- Holds a lantern's glass from below, and lets the owner take it out with bare fingers. Datum: the lower face of the brass collar that it screws into, up positive.
- The collar has an M64 x 1.5 female thread from 0 to +7. A sheet lip with a 60 mm opening closes its top.
- The glass, 58 mm outside and 53 inside, ends at +6.5. Under it lie a felt washer, 59.5 x 51 mm and 1.7 thick when squeezed, and an air plate with a flat rim, 59.6 mm across and 0.6 thick. Both need centring.
- The air plate has ports out to 50.5 mm across, which must stay open.
- The stack varies by 1.4 mm either way.
- The fuel tank's roof lies 1.4 mm below the datum at 54 mm across. Air flows inward over it and must never be shut off.
- About 50 N on the glass; warm, damp air. 20,000 a year.

A fixed shoulder would leave some glasses loose and crush others, so the ring tightens on the glass itself. It ends at +5.2, which leaves 1.8 mm to rise before the lip. Downward it has 1.4 mm, just the longest stack, with nothing to spare.

A pocket 60 mm across and 1 mm deep centres the plate's rim and the lower part of the felt. The 54 mm bore leaves the plate's ports clear.

Four notches, 18 mm wide and 3 high, cut right through the lower edge. Fingertips turn the ring by them, so no tool is needed. They also keep about 100 mm² open for air, 4 x 18 x 1.4 below the collar, if the ring sits low on the roof.

Stainless steel 304 runs well in the brass collar and doesn't rust. Rim, pocket and thread are turned from tube in one chucking, which keeps them true to each other. The notches are milled last.

The model, in CadQuery:

```python
"""Retainer, at its height above the floor that the lamp stands on; the datum, the collar's lower face, is at z = COLLAR_Z."""

import cadquery as cq

EDGE = 0.3  # broken edges
COLLAR_Z = 37.5
GLASS_Z = 44
CUSHION_T = 2
CUSHION_SQUEEZE = 0.3
PLATE_T = 0.6
PLATE_Z = GLASS_Z - CUSHION_T + CUSHION_SQUEEZE
RETAINER_THREAD = 64
RETAINER_BORE = 54
POCKET_D, POCKET_H, POCKET_Z = 60, 1, PLATE_Z - PLATE_T  # its pocket centres plate and cushion
RETAINER_TOP = POCKET_Z + POCKET_H  # 1.8 short of the sheet lip at the collar's top: it tightens on the glass, and takes up tolerance and the felt's set
GRIPS, GRIP_W, GRIP_H = 4, 18, 3  # notches for the fingertips


def turned(*corners):
    """Section of a turned piece, from (diameter, height) corners."""
    return cq.Workplane("XZ").polyline([(d / 2, z) for d, z in corners]).close()


grips = (
    cq.Workplane("XY", origin=(0, 0, COLLAR_Z))
    .polarArray(RETAINER_BORE / 2, 0, 360, GRIPS)
    .rect(GRIP_W, GRIP_W)
    .extrude(GRIP_H)
)

retainer = (
    turned((RETAINER_BORE, COLLAR_Z), (RETAINER_THREAD - 2 * EDGE, COLLAR_Z), (RETAINER_THREAD, COLLAR_Z + EDGE), (RETAINER_THREAD, POCKET_Z),
           (RETAINER_THREAD - 2 * POCKET_H, RETAINER_TOP), (POCKET_D, RETAINER_TOP), (POCKET_D, POCKET_Z), (RETAINER_BORE, POCKET_Z))
    .revolve(360, (0, 0, 0), (0, 1, 0))
    .cut(grips)
)

result = retainer
```
